Two feet push on a watch's dial while steel jaws draw off the hand. Each foot slides on the outer face of an arm. The datum is the stud's axis on that face, with the foot at rest.

- Arm: 0.8 mm thick; slot 2.4 mm wide, from 4.1 mm below to 4.6 mm above. The foot is guided by it and travels 2.8 mm, end to end. The arm leans 3.2° open, 1.9° shut.
- Stud: knurled 1.2 mm pin reaching 2.2 mm beyond the face; its 2.1 mm collar seats 0.8 mm behind the face.
- Spring strip: 0.5 x 4.0 mm, inner face 1.9 mm off the arm, end 1.1 mm up, hole 1.6 x 1.3 mm at 2.8 mm up. It pushes the foot down, rocks by 12° and pulls it back with 1.4 N.
- Jaws' underside: 7.0 mm down. The sole rests at least 1.0 mm above it and ends at least 1.55 mm below.
- Room: 4.1 mm off the arm.
- Load: 10 N on lacquer.
- 40,000 a year.

Lacquer asks for a soft, smooth sole, so the foot is moulded in PA6. A side core forms the sole and keeps flash off it. Its edges are rounded 0.5 mm, leaving about 2.2 x 2.8 mm flat, or 1.6 MPa at 10 N. The sole is 5.8 mm below the datum, which puts it 1.2 mm above the jaws at rest and 1.6 mm below at the end. A 2° tilt lays it flat when the arm is shut.

A tongue 2.15 mm wide and 5.9 mm long fits the slot with 0.25 mm of play and leaves 2.8 mm of travel. The stud's pin slips through a 1.3 mm hole in the tongue and grips in 1.1 mm beyond it.

The strip pushes on a shoulder. Under it the tail has a 0.3 mm land, then falls away at 14° to let the strip rock. A 1.0 mm peg passes the strip's hole, and its heat-staked head, 1.8 mm across, stands 0.2 mm clear. The model shows the peg staked. It is moulded plain, 3.9 mm tall from the arm's face, and its last 1.3 mm makes the head.

The model, in FreeCAD:

```python
"""Foot. Slides on z = 0, with the stud's hole on the z axis and the sole toward -x."""

import FreeCAD as App
import Part
from FreeCAD import Vector
from math import radians, tan

ARM_T = 0.8
BOW_T = 0.5
SLOT_W, SLOT_R = 2.4, 0.6
FOOT_W, FOOT_T, FOOT_TAPER, FOOT_EDGE_R, DRAFT = 4.0, 3.2, 3.0, 0.5, 1.0
SOLE = -5.8  # only 1.2 short of the jaws, which spares the spring strips an idle stroke
SHOULDER, PEG_AT, TAIL_END = 1.1, 2.8, 5.0
SOLE_TILT = 2.0  # takes out the splay of the shut arm, so that the sole lies flat on the dial
TAIL_T, TAIL_LAND, TAIL_SLOPE = 1.9, 0.3, 14.0
PEG_D, PEG_HEAD_D, PEG_HEAD_H = 1.0, 1.8, 0.4
PEG_PLAY = 0.2  # under the head, which is staked to a stop on a forked shim of this thickness
TONGUE_START, TONGUE_END, TONGUE_PLAY = -1.3, 4.6, 0.25  # guides and stops the foot in the arm's slot
TONGUE_HOLE_D, FOOT_HOLE_D, FOOT_HOLE_DEPTH = 1.3, 1.1, 2.4  # the pin slips through the tongue, and grips beyond it

lean, land = tan(radians(DRAFT)), SHOULDER + TAIL_LAND
end_t = TAIL_T - (TAIL_END - land) * tan(radians(TAIL_SLOPE))
peg_h = TAIL_T + BOW_T + PEG_PLAY
top_w = FOOT_W - 2 * FOOT_T * tan(radians(FOOT_TAPER))


def prism(points, direction):
    """Solid swept from the closed polygon through the points."""
    return Part.Face(Part.makePolygon(points + points[:1])).extrude(direction)


section = prism(
    [
        Vector(-2 * TAIL_END, y, z)
        for y, z in [(-FOOT_W / 2, 0), (FOOT_W / 2, 0), (top_w / 2, FOOT_T), (-top_w / 2, FOOT_T)]
    ],
    Vector(4 * TAIL_END, 0, 0),
)
profile = [
    (SOLE, 0), (TAIL_END, 0), (TAIL_END - end_t * lean, end_t), (land, TAIL_T), (SHOULDER, TAIL_T),
    (SHOULDER - (FOOT_T - TAIL_T) * lean, FOOT_T), (SOLE - FOOT_T * tan(radians(SOLE_TILT)), FOOT_T),
]
foot = prism([Vector(x, -FOOT_W / 2, z) for x, z in profile], Vector(0, FOOT_W, 0)).common(section)


def is_rounded(edge):
    """All edges of the sole and of the top, and those of the tail's end but the lowest."""
    c = edge.CenterOfMass
    return c.x < SOLE + 0.01 or c.z > FOOT_T - 0.01 or (c.x > TAIL_END - 0.1 and c.z > 0.01)


foot = foot.makeFillet(FOOT_EDGE_R, [e for e in foot.Edges if is_rounded(e)])

tongue_w = SLOT_W - TONGUE_PLAY
tongue = Part.makeBox(TONGUE_END - TONGUE_START, tongue_w, ARM_T, Vector(TONGUE_START, -tongue_w / 2, -ARM_T))
tongue = tongue.makeFillet(SLOT_R, [e for e in tongue.Edges if e.BoundBox.ZLength > ARM_T / 2])

foot = foot.fuse(tongue).removeSplitter()
foot = foot.cut(Part.makeCylinder(FOOT_HOLE_D / 2, ARM_T + FOOT_HOLE_DEPTH, Vector(0, 0, -ARM_T)))
foot = foot.cut(Part.makeCylinder(TONGUE_HOLE_D / 2, ARM_T, Vector(0, 0, -ARM_T)))

peg = Part.makeCylinder(PEG_D / 2, peg_h, Vector(PEG_AT, 0, 0))
head = Part.makeCylinder(PEG_HEAD_D / 2, PEG_HEAD_H, Vector(PEG_AT, 0, peg_h))
head = head.makeFillet(PEG_HEAD_H / 2, [e for e in head.Edges if e.CenterOfMass.z > peg_h + PEG_HEAD_H - 0.01])

result = foot.fuse(peg).fuse(head).removeSplitter()
Part.show(result)
```
